- Carries a 4 × 2 mm disc magnet on top of a caster's stem. A switch above the tub's wall sees the magnet while the wheel stands on the ground, and loses it when the stem drops.
- The stem is a stainless rod of 8 mm; its top end is the datum.
- A toothed fastener round the stem ends 4.1 mm below the datum.
- Room above: a closed dome, 15.7 mm across, its ceiling 4.5 mm above the datum. The cap turns and drops with the stem and must not rub.
- The magnet's face should come as close to the ceiling as that allows.
- Damp, no real load; 40,000 a year.

The switch needs the magnet high and on the axis, so that turning the stem changes nothing. A small plastic cap does both and does not disturb the field. I mould it in PA6, which takes adhesive for the stem and the magnet.

It is a plug 13 mm across and 7.8 mm high. From below, a blind bore of 8.12 mm goes 4 mm over the stem, down to just above the fastener. From above, a pocket of 4.12 × 2 mm takes the magnet flush with the top. Between them 1.8 mm of plastic remains.

The top then stands 3.8 mm above the stem's end, 0.7 mm under the dome, and there is more than 1 mm of room all round. That is enough for the stem's play in its bearing, so the cap turns freely.

The model, in build123d:

```python
"""Magnet cap. The stem's axis is z, and z = 0 is the lawn; the stem's top end, the datum, lies at STEM_TOP_Z."""

from functools import cache
from math import radians, tan
from build123d import *

DRAFT = 1
STEM = 8
STEM_TOP_Z = 138.5
SLEEVE_TOP_Z = 121
CASTER_DROP = 12
CASTER_CAP = 13
CASTER_CAP_HEIGHT = 7.8
CASTER_NUT_Z, LIFT_MAGNET = SLEEVE_TOP_Z + CASTER_DROP, (4, 2)  # 22 mT at the Hall switch on the lawn, under 1 mT when dropped
CASTER_CAP_Z = CASTER_NUT_Z + 1.5


def slope(angle):
    return tan(radians(angle))


def peg(d, z0, z1, at=(0, 0), draft=DRAFT, on=Plane.XY):
    """A round boss or core that is d across at z0 and narrows toward z1."""
    foot, high = Plane(on.from_local_coords((*at, z0)), x_dir=on.x_dir, z_dir=on.z_dir * (1 if z1 > z0 else -1)), abs(z1 - z0)
    return Solid.make_cone(d / 2, d / 2 - high * slope(draft), high, foot) if draft else Solid.make_cylinder(d / 2, high, foot)


def rod(d, z0, z1, at=(0, 0), on=Plane.XY):
    return peg(d, z0, z1, at, 0, on)


def cut(*shapes):
    add(list(shapes), mode=Mode.SUBTRACT)


@cache
def make_magnet_cap():
    low, top = CASTER_CAP_Z, CASTER_CAP_Z + CASTER_CAP_HEIGHT
    with BuildPart() as part:
        add(peg(CASTER_CAP, low, top))
        cut(rod(STEM + 0.12, low, STEM_TOP_Z), rod(LIFT_MAGNET[0] + 0.12, top - LIFT_MAGNET[1], top))
    return part.part


result = make_magnet_cap()
```
